- Base plate of a 590 g four-wheel robot car; 300 a year, used indoors.
- Datum: midway between the axles, x forward, y left, mm.
- Panels above stand in it on tabs 12.5 x 3, and must hold without glue. Sides: y ±60.5, x −26.9, −1.5, 23.9. Rear: x −110.5, y 0, ±40. Motor brackets: y ±36.1, x ±59.4, ±81. Front: (112.7, ±20.2), (107.8, ±43.2), turned out 12°.
- M3 screws: (22.5, ±42), (−93.5, ±28), (0, ±24), (62, ±24), (−17, ±21.5), (95, ±18.5).
- A five-wire lead rises at (79, −9).
- Battery, 69 x 37, centred at x −74.3, is tied down.
- Tyres: 66 diameter, axles at x ±80, inner faces at y ±62.
- Load: 4 N spread between the axles and, at worst, a hand's 30 N midway between them. In a bump, the plate must meet a wall before the sensors, which reach x 120.3.

Everything stands on this plate through slots and holes, so it is one flat piece of 3 mm plywood, laser-cut. Bending is modest: 30 N x 160 mm / 4 plus 4 N x 160 mm / 8, over a 117 mm width, gives about 7 MPa.

The slots are 12.4 mm long, 0.1 mm shorter than the tabs, so that sprung tabs grip. They are 3.25 mm wide for play.

The outline follows the wheels. Beside them the edge is at y = 58.5, 3.5 mm from the tyres. Between them a wing goes out to 65, which leaves 2.9 mm of wood outside the side walls' slots. The tail leaves as much behind the rear wall's.

The front edge, at x = 121, takes a flat wall's bump ahead of the sensors. Screw holes are 3.4 mm. Two pairs of 5 x 3 mm slots, right at the battery's sides, take its ties, and a 5 x 14 mm slot passes the lead.

The model, in CadQuery:

```python
"""Floor."""

import cadquery as cq

PLY = 3  # set to the measured sheet: every slot follows it
CUT_PLAY = 0.25  # between two cut pieces
PLAY = 0.2  # round a bought part
TAB = 12.5
FINGER_GRIP = 0.1  # a slot squeezes the two fingers by this, with about 6 N each, so that a panel stays where it is pushed
SLOT_L, SLOT_W = TAB - FINGER_GRIP, PLY + CUT_PLAY
M3_CLEAR = 3.4
AXLE_X = 80
CORNERS = {"front right": (1, -1), "rear right": (-1, -1), "front left": (1, 1), "rear left": (-1, 1)}
NOSE_X, NOSE_Y, CHEEK_X = 121, 38, 108.5
TAIL_X = -115  # the square tail
BODY_Y, WING_Y = 58.5, 65
SIDE_X, SIDE_L, SIDE_Y = -1.5, 86, 62  # side walls: middle, length, outer face
SIDE_TAB_PITCH = 25.4
REAR_X, REAR_TAB_PITCH = -110.5, 40  # rear wall
LEAD_SLOT = (5, 14)  # for the line sensor's lead
LEAD_SLOT_X = 79
APEX_X = 118.5
SWEEP = 12
FRONT_TABS = (21, 44.5)  # from the apex
SHORT_TAB = 6
RIBS = {"dash": (90.5, 6, SHORT_TAB, 19), "ridge": (22.5, 18.3, TAB, None), "cabin": (-30.5, 11.4, TAB, 32), "tail": (-93.5, 5, SHORT_TAB, 38)}
BODY_SCREW_Y = {"ridge": 42, "tail": 28}
BODY_SCREWS = [(RIBS[name][0], side * y) for name, y in BODY_SCREW_Y.items() for side in (-1, 1)]
BOX_W = 18.8
BOX_Y = 47  # the gearbox's middle plane in the car
BOLT_X = 20.6
BRACKET_TABS = (-1, BOLT_X)
BRACKET_Y = BOX_Y - BOX_W / 2 - PLY / 2
LINE_HOLES = [(95, -18.5), (95, 18.5)]
LINE_SOCKET_Y = -9
PACK_L = 69
PACK_W = 37
PACK_X = REAR_X + PLY / 2 + PLAY + PACK_L / 2
PACK_TIE_SLOT = (5, 3)
PACK_TIES = [PACK_X - 20, PACK_X + 20]
CHARGER_X = -17
CHARGER_HOLES = [(0, -21.5), (0, 21.5)]
BOARD_X = 31
BOARD_HOLES = [(x, y) for x in (-31, 31) for y in (-24, 24)]
PILLARS = [(BOARD_X + x, y) for x, y in BOARD_HOLES] + [(CHARGER_X + x, y) for x, y in CHARGER_HOLES]


def mirrored(half):
    """A closed outline from its half on the +y side."""
    return half + [(x, -y) for x, y in reversed(half) if y]


def chassis_outline():
    """The plate's outline: a wing between the wheels on each side, slots for walls and brackets, and holes for the body screws."""
    wing0, wing1, step = SIDE_X - SIDE_L / 2, SIDE_X + SIDE_L / 2, WING_Y - BODY_Y
    half = [(NOSE_X, NOSE_Y), (CHEEK_X, BODY_Y), (wing1 + step, BODY_Y), (wing1, WING_Y), (wing0, WING_Y), (wing0 - step, BODY_Y), (TAIL_X, BODY_Y)]
    side_slots = [(SIDE_X + i * SIDE_TAB_PITCH, side * (SIDE_Y - PLY / 2)) for i in (-1, 0, 1) for side in (-1, 1)]
    rear_slots = [(REAR_X, i * REAR_TAB_PITCH) for i in (-1, 0, 1)]
    bracket_slots = [(end * (AXLE_X - x), side * BRACKET_Y) for end, side in CORNERS.values() for x in BRACKET_TABS]
    return (
        cq.Workplane("XY")
        .polyline(mirrored(half))
        .close()
        .pushPoints(side_slots + bracket_slots)
        .rect(SLOT_L, SLOT_W)
        .pushPoints(rear_slots)
        .rect(SLOT_W, SLOT_L)
        .pushPoints(BODY_SCREWS)
        .circle(M3_CLEAR / 2)
    )


floor = chassis_outline().extrude(PLY / 2, both=True)

for side in (-1, 1):
    front_slots = (
        cq.Workplane("XY", origin=(APEX_X, 0, 0))
        .transformed(rotate=(0, 0, side * SWEEP))
        .pushPoints([(-PLY / 2, side * s) for s in FRONT_TABS])
        .rect(SLOT_W, SLOT_L)
        .extrude(PLY, both=True)
    )
    floor = floor.cut(front_slots)

floor = (
    floor.pushPoints(PILLARS + LINE_HOLES)
    .circle(M3_CLEAR / 2)
    .cutThruAll()
    .pushPoints([(x, side * (PACK_W + PACK_TIE_SLOT[1]) / 2) for x in PACK_TIES for side in (-1, 1)])
    .rect(*PACK_TIE_SLOT)
    .cutThruAll()
)

lead_slot = cq.Workplane("XY").box(*LEAD_SLOT, 2 * PLY).edges("|Z").fillet(1)
floor = floor.cut(lead_slot.translate((LEAD_SLOT_X, LINE_SOCKET_Y, 0)))

result = floor
```
